A reduction wheel for a servo gearbox, 50,000 a year.
- Driven by a hardened 7-tooth pinion: module 0.3, 20 degrees, shifted out by 0.55, axis 5.45 mm away. Ratio 30 to 7.
- Sits on the end of a 9-tooth pinion turned down to 2.91 across. Those tooth stubs are 0.59 thick, with roots at 2.28.
- Passes 0.194 N m to it at stall; the force at its own teeth is 44 N.
- Datum: its underside, z = 0. The output shaft stands 6.15 away, opposite the driving pinion. It is 3.1 across there, between a gear that ends at z = -0.2 and a collar that begins at z = 1.5.
- Greased, and reversing at every command.

The wheel has to turn inside a groove of the output shaft, and that groove sets both its diameter and its thickness. Thirty teeth, shifted in by 0.86 to suit the 5.45 centres, give 9.03 over the tips. This clears the shaft by 0.08. A thickness of 1.35 leaves 0.15 under the collar.

It is 420 stainless, hobbed and then hardened, because it runs against a hard pinion.

A plain press fit on so short a seat would make the torque depend on hundredths of a millimetre. The bore is therefore 2.5, with nine keyways 0.6 wide out to 2.9, one for each stub. The stubs centre the wheel by a 0.01 press, and the keyway sides carry the load: 0.194 N m at a radius of 1.35 is 144 N, on 9 x 0.2 x 1.35 = 2.4 mm², or about 60 MPa. The keyways are broached before hardening.

The part in CadQuery (millimetres):

```python
"""Third wheel."""

import math
import cadquery as cq

WALL = 1
MODULE = 0.3
STAGE_3, STAGE_4 = (7, 30, 5.45, 0.08, 0.05), (9, 32, 6.15, 0.05, 0)
PRESSURE_ANGLE, SHIFT, BACKLASH = 20, 0.55, 0.015  # pinions are shifted out; the wheels take the backlash


def centres(stage):
    return stage[2]


def wheel_shift(stage):
    """A wheel is shifted in until it meshes at the stage's centres."""
    teeth, alpha = stage[0] + stage[1], math.radians(PRESSURE_ANGLE)
    working = math.acos(MODULE * teeth * math.cos(alpha) / (2 * centres(stage)))
    return round(teeth * (math.tan(working) - working - math.tan(alpha) + alpha) / (2 * math.tan(alpha)) - SHIFT, 2)


def wheel_d(stage):
    return MODULE * (stage[1] + 2 + 2 * wheel_shift(stage)) - stage[4]


WHEEL_3_T = 1.35
WHEEL_3_BORE = 2.9
KEYWAY_W, KEYWAY_H = 0.6, 0.2  # a keyway for each stub of the pinion that the wheel sits on


def polar(r, degrees):
    return (r * math.cos(math.radians(degrees)), r * math.sin(math.radians(degrees)))


def involute_outline(teeth, shift, tip_d, thinner=0.0):
    """Involute teeth with the first on +X, thinner by so much on the pitch circle."""
    alpha, pitch_r = math.radians(PRESSURE_ANGLE), MODULE * teeth / 2
    base_r, tip_r, root_r = pitch_r * math.cos(alpha), tip_d / 2, pitch_r - MODULE * (1.25 - shift)
    half = (MODULE * (math.pi / 2 + 2 * shift * math.tan(alpha)) - thinner) / (2 * pitch_r) + math.tan(alpha) - alpha
    rolls = [math.sqrt(max((r / base_r) ** 2 - 1, 0)) for r in (root_r, tip_r)]
    steps = [rolls[0] + (rolls[1] - rolls[0]) * math.sqrt(k / 4) for k in range(5)]
    flank = [(base_r * math.hypot(1, t), math.degrees(half - t + math.atan(t))) for t in steps]
    foot, pitch = flank[0][1], 360 / teeth
    outline = cq.Workplane("XY").moveTo(*polar(root_r, -foot))
    for at in (k * pitch for k in range(teeth)):
        rising = [polar(r, at - a) for r, a in flank]
        falling = [polar(r, at + a) for r, a in reversed(flank)]
        roots = [polar(root_r, at + a) for a in (foot, pitch / 2, pitch - foot)]
        if root_r < base_r:
            outline = outline.lineTo(*rising[0])
        outline = (
            outline.spline(rising[1:], includeCurrent=True)
            .threePointArc(polar(tip_r, at), falling[0])
            .spline(falling[1:], includeCurrent=True)
        )
        if root_r < base_r:
            outline = outline.lineTo(*roots[0])
        outline = outline.threePointArc(*roots[1:])
    return outline.close()


def wheel_outline(stage):
    return involute_outline(stage[1], wheel_shift(stage), wheel_d(stage), BACKLASH)


def keyed_bore(stage, seat_d, depth):
    """A reamed bore with a keyway for each tooth of the stage's pinion."""
    return (
        cq.Workplane("XY")
        .polarArray(seat_d / 2, 0, 360, stage[0])
        .rect(WALL, KEYWAY_W)
        .extrude(depth)
        .intersect(cq.Workplane("XY").circle(seat_d / 2).extrude(depth))
        .union(cq.Workplane("XY").circle(seat_d / 2 - KEYWAY_H).extrude(depth))
    )


wheel = wheel_outline(STAGE_3).extrude(WHEEL_3_T)
wheel = wheel.cut(keyed_bore(STAGE_4, WHEEL_3_BORE, WHEEL_3_T))

result = wheel
```
